We need a seal between a carboy's cap and its neck. It comes out for washing, goes back by hand and must not drop out when the cap is off.

Take the cap's flat ceiling as datum. The seal's room there is a ring from 70 mm diameter (a lip 2.5 mm deep) to 83 mm (the wall). A bead on the wall, 0.8 mm high, begins 1.2 mm below the ceiling. The neck's rim is a flat land from 74 to 80 mm diameter, and comes to 2.94 mm below the ceiling when the cap is tight. Only the seal stops it there: the cap could still go down 1.8 mm.

Tightening gives about 230 N, and the rim slides round on the seal as it does so. The contents are buffers and reagents, at 0 to 60 °C; the cap is autoclaved at 121 °C. Make 20,000 a year.

Silicone stands the autoclave and seals at low force. It suits buffers and dilute water-based reagents, but strong acids and alkalis attack it and hydrocarbon solvents swell it. For those reagents the seal misses the need and must be of another rubber; with this one they must not go in the carboy. The ring is 3.5 mm high, so closing to 2.94 mm squeezes it 0.56 mm, or 16%.

Its section is a D, 3.2 mm wide and centred on the rim at 77 mm. The round face starts on a line, so 230 N over 242 mm of circumference, about 0.95 N/mm, is enough at 40 Shore A. A flat ring over the whole rim would need more force for the same squeeze.

A web 1.2 mm thick fills the room from 70 to 83 mm. It snaps behind the bead and holds the ring without glue. The mould parts at the web's edge, so no flash lies on the round face.

The part in build123d (millimetres):

```python
"""Cap gasket. A ring of D section, whose round face seals on the neck's rim, and a web that holds it in the cap.

Z = 0 is the lowest point of the round face, unsqueezed; the cap's ceiling is at Z = 3.5.
"""

from build123d import *

MOUTH_D = 80
MOUTH_BORE = 74
CAP_WALL = 3
CROWN_R = 44.5
GASKET_D = (MOUTH_D + MOUTH_BORE) / 2
GASKET_W = 3.2
GASKET_T = 3.5
CROWN_BORE = 2 * (CROWN_R - CAP_WALL)
GASKET_WEB = 1.2
LIP_D = 70

inner, outer, web = (GASKET_D - GASKET_W) / 2, (GASKET_D + GASKET_W) / 2, GASKET_T - GASKET_WEB
with BuildPart() as gasket:
    with BuildSketch(Plane.XZ):
        with BuildLine():
            face = ThreePointArc((inner, GASKET_W / 2), (GASKET_D / 2, 0), (outer, GASKET_W / 2))
            Polyline(face @ 1, (outer, web), (CROWN_BORE / 2, web), (CROWN_BORE / 2, GASKET_T), (LIP_D / 2, GASKET_T), (LIP_D / 2, web), (inner, web), face @ 0)
        make_face()
    revolve(axis=Axis.Z)

result = gasket.part
```
